- Two of these form the sides of an open sensor bay on a model aeroplane's nose; 12,000 a year.
- Datum: nose tip, on the deck's top face. Distances run aft and up.
- Deck: 2 thick, with slots 14.2 × 2.2 centred at 55 and 92 aft.
- Rear wall: 2 thick, rising aft at 42° from 113.5; a slot of the same size, centred 28 up the slope.
- A shelf butts against the inner face from 30.5 to 113.5 aft, with its top at 16 up.
- A front plate, 19 high, butts against the same face from 28.5 to 30.5 aft.
- The fuselage's back line, to blend with: 32 up at 45 aft, 36 at 75, 37 at 112, 38 at 155.
- Nothing over 45 up, to keep the view clear.
- Carries handling loads and a light sensor on the shelf. Used outdoors.

The slots set the sheet at 2 mm. Laser-cut plywood gives the curve and the tabs in one cut, and since the piece is flat, the same one serves both sides. It is painted white.

Three tabs, each 14 long and 2 deep, end flush with the far faces of deck and wall. Two on the deck and one on the slope fix the cheek's place while the glue sets.

The top edge is a smooth curve. It starts on the deck 12 mm behind the tip and reaches 19 mm at 28 aft, so it covers the edge of the front plate. From there it climbs to about 39.5 mm and ends 56 mm up the sloping wall. Over the rear half it stays within about 2.5 mm of the fuselage's back line, so the open bay carries on the body's shape.

The model, in CadQuery:

```python
"""Nose cheek."""

import math

import cadquery as cq

THIN_PLY = 2
WALL_Y = 113.5
WALL_SLOPE = 42
CHEEK_LINE = [(12, 0), (18, 10), (28, 19), (52, 31), (92, 38), (133, 39.5)]
CHEEK_REACH = 56
CHEEK_TABS, WALL_TAB_UP, NOSE_TAB = (55, 92), 28, 14

slope = math.radians(WALL_SLOPE)
peak = (WALL_Y + CHEEK_REACH * math.cos(slope), CHEEK_REACH * math.sin(slope))

cheek = (
    cq.Workplane("XY")
    .spline(CHEEK_LINE + [peak])
    .lineTo(WALL_Y, 0)
    .close()
    .extrude(THIN_PLY / 2, both=True)
)
floor_tabs = (
    cq.Workplane("XY")
    .pushPoints([(y, 0) for y in CHEEK_TABS])
    .box(NOSE_TAB, 2 * THIN_PLY, THIN_PLY)
)
wall_tab = (
    cq.Workplane("XY")
    .box(NOSE_TAB, 2 * THIN_PLY, THIN_PLY)
    .translate((WALL_TAB_UP, 0, 0))
    .rotate((0, 0, 0), (0, 0, 1), WALL_SLOPE)
    .translate((WALL_Y, 0, 0))
)

result = cheek.union(floor_tabs).union(wall_tab)
```
